When the mains fails, two equal capacitors in parallel keep a power supply running. They sit on a 395 V DC bus, which a protection circuit cuts off at 431 V. For 16 ms the converter draws 350 W, and the bus must not fall below 330 V, even with capacitors at the low end of a 20% tolerance. They stand upright on a 1.6 mm board, 26 mm apart between centres, and an insulated wall is 13.9 mm from each centre. The roof is 32.7 mm above the board. Each has two lead holes of 2 mm, 10 mm apart about its centre. With two per unit, we need 40,000 a year.

The energy sets the size: 350 x 0.016 = 5.6 J. Between 395 and 330 V that takes 2 x 5.6 / (395² - 330²) = 238 uF, or 119 uF each. A 150 uF part at -20% still has 120, so it just passes. The next lower common value, 120 uF, would not.

The rating is 450 V, above the 431 V cut-off. An aluminium electrolytic is the compact way to hold this energy, and I buy it as a catalogue part.

The can is 25 mm in diameter and 25 high. Two of them at 26 mm leave 1 mm between the cans, and 7.7 mm stays free under the roof. The two leads are 1.7 mm thick and 10 apart, and stand 1.5 mm out below the board for soldering.

The part in CadQuery (millimetres):

```python
"""Bulk capacitor."""

import cadquery as cq

PCB_T = 1.6
LEAD_OUT = 1.5
BULK_D, BULK_H = 25, 25
BULK_LEADS = 1.7, [(-5, 0), (5, 0)]


def leads(table, top):
    d, places = table
    return (
        cq.Workplane("XY", origin=(0, 0, -PCB_T - LEAD_OUT))
        .pushPoints(places)
        .circle(d / 2)
        .extrude(top + PCB_T + LEAD_OUT)
    )


can = (
    cq.Workplane("XY")
    .circle(BULK_D / 2)
    .extrude(BULK_H)
    .edges("%CIRCLE")
    .fillet(1)
    .union(leads(BULK_LEADS, 1))
)

result = can
```
